Front wheel for a 7.5 kg lawn robot; one per machine, 40,000 a year.

It turns on a fixed steel pin of 4.94 mm, whose axis is 35 mm above the ground. The fork's legs are 49.4 mm apart at the pin, and its crown passes 39.5 mm above the axis. The fork swivels freely, so the wheel also scrubs sideways on the turf when the mower turns on the spot.

Going down the steepest slope it carries about 30 N; a kerb may hit it with 97 N. Rolling speed is 0.32 m/s. It runs in wet grass, soil and sand without any care, and should neither cut tracks in a soft lawn nor hold on to clippings.

A soft lawn wants a wide wheel, and the fork allows nearly 49 mm. The rim is 46 mm wide and 70 mm in diameter. It is crowned, falling to about 68 mm near the edges, so that it pivots on its middle and the edges do not dig in when the fork swings.

Polypropylene takes up no water, sheds wet grass and is cheap to mould. At 0.32 m/s the wheel turns at 88 rpm, and the kerb's 97 N on a bore of 5 × 48.6 mm is only 0.4 MPa. So the plastic runs directly on the pin, without a bush. The moulded hole is drilled out to 5.2 mm, because a long cored hole has to taper.

The hub is 48.6 mm long and stands 1.3 mm proud of the rim each side, so only the hub can touch the fork, with 0.4 mm of play a side. A 2.8 mm web in the middle joins hub and rim, and the mould parts there. The rim thins from 3.2 mm at the web to about 1.2 mm at its edges.

Kerb knocks and sideways scrubbing bend the web just where it meets hub and rim, and sharp corners would start cracks there. So all four corners, two on each side, have a radius of 1.5 mm, about half the web's thickness: it is the last number in the third and fourth points of `quarter`.

The model, in CadQuery:

```python
"""Caster wheel."""

import cadquery as cq

CASTER_WHEEL = 70
CASTER_WIDTH = 46
CASTER_BORE = 5.2

r, half, hub = CASTER_WHEEL / 2, CASTER_WIDTH / 2, CASTER_WIDTH / 2 + 1.3
web = 1.4
# The third and fourth points are the web's roots at hub and rim, rounded against cracks
quarter = [
    (CASTER_BORE / 2, hub),
    (5, hub),
    (5.4, web),
    (r - 3.2, web),
    (r - 2.9, half),
    (r - 1.7, half),
    (r - 1.1, half - 0.6),
    (r - 0.3, 12),
]

wheel = (
    cq.Workplane("XZ")
    .polyline([*quarter, (r, 0), *((x, -z) for x, z in quarter[::-1])])
    .close()
    .revolve(360, (0, 0), (0, 1))
    .edges("%CIRCLE")
    .filter(lambda e: abs(abs(e.Center().z) - web) < 0.01)
    .fillet(1.5)
)

result = wheel
```
